Each folding leg of a finger-worn haptic ring ends in a tab, screwed to a frame. This part is the tab's upper layer: it holds the hinge film down and takes the link's thrust.

Datum: the fold line, x into the frame, y along the fold.
- Screws: 1.6 or 1.4 mm, at x = 3, y = ±6.
- Film: 0.05 mm thick, free up to x = 1.2. It is 11 mm wide at the fold and 18 mm from x = 1.5 on. It lies on a floor plate.
- Link: 18 mm wide, rising at 26° to 63° from the floor plate. It has two ears, 0.4 mm thick and 3.2 mm wide, at y = ±7.4. One edge of each ear's end stands on the floor plate; the other pushes toward +x at x = 0.36.
- Three equal tabs lie at right angles around a centre at x = 12.5.
- A spring and an air pouch need |y| < 2.5 clear beyond x = 4.

The thrust is up to 92 N, shared by both ears. A sideways swipe can lift an ear 0.6 mm off its floor, and it must still be held. We need 240 a year.

The thickness comes from the lifted ear. Its pushing edge normally stands up to 0.4 × cos 26° = 0.36 mm above the floor, and so up to 0.96 mm when the ear is raised by 0.6 mm. A 1.2 mm plate on the 0.05 mm film reaches 1.25 mm, so that edge still bears. A 0.4 mm plate would stop at 0.45 mm and the ear would ride over it.

I mill it from G10 laminate with a 1 mm carbide cutter, under dust extraction; a laser would char the epoxy and give off toxic fumes. Each side takes 46 N, which is 12 MPa over a section of 3.2 × 1.2 mm, and glass-epoxy bears that easily.

The body starts at x = 1.2, so that the film can bend. Only two 3.2 mm ears reach forward to x = 0.36 to meet the link. The far end is at x = 5. Square corners there would overlap the neighbouring tabs by 1.5 mm; 2 mm chamfers leave 0.7 mm between them. A notch 6 mm wide from x = 3 clears the spring and pouch. The 1.8 mm screw holes also take the pins when the leg is laminated.

The part in build123d (millimetres):

```python
"""Tab plate. The inner plate of a tab: the link's ears bear against its ears."""

from build123d import *

CLEAR_D = 1.8
PLATE_T = 0.4
LEG_W = 18
TIP_R = 1
TAB_L, TAB_CORNER, SCREW_AT = 5, 2, 3
TAB_PITCH = 12
FRAME_GAP = 1.2
EAR_W = 3.2
TAB_EAR = 0.36
TAB_T = 1.2  # the tab plate is so thick that an ear which a swipe lifts off its floor still bears on it
NOTCH_AT, NOTCH_W = 3, 6  # its notch between the screws clears the spring and the pouches
ALONG = (Align.MIN, Align.CENTER)


def pair(x, pitch):
    return [(x, pitch / 2), (x, -pitch / 2)]


def leg_outline(start, end, holes, tip=None, ears=()):
    """A layer of a tab or link, measured from its fold. Its far end is square, "round" or "cut"; each pair of ears runs from one place to another."""
    with BuildSketch() as sketch:
        with Locations((start, 0)):
            Rectangle(end - start, LEG_W, align=ALONG)
        corners = sketch.vertices().group_by(Axis.X)[-1]
        if tip == "round":
            fillet(corners, TIP_R)
        if tip == "cut":
            chamfer(corners, TAB_CORNER)
        for first, last in ears:
            with Locations(*pair(first, LEG_W - EAR_W)):
                Rectangle(last - first, EAR_W, align=ALONG)
        for spots, diameter in holes:
            with Locations(*spots):
                Circle(diameter / 2, mode=Mode.SUBTRACT)
    return sketch.sketch


def tab_outline(start, ears=()):
    return leg_outline(start, TAB_L, [(pair(SCREW_AT, TAB_PITCH), CLEAR_D)], "cut", ears)


def plate(outline, thickness=PLATE_T):
    with BuildPart() as part:
        extrude(outline, amount=thickness)
    return part.part


with BuildSketch() as sketch:
    add(tab_outline(FRAME_GAP, [(TAB_EAR, FRAME_GAP)]))
    with Locations((NOTCH_AT, 0)):
        RectangleRounded(TAB_L, NOTCH_W, TIP_R, align=ALONG, mode=Mode.SUBTRACT)

result = plate(sketch.sketch, TAB_T)
```
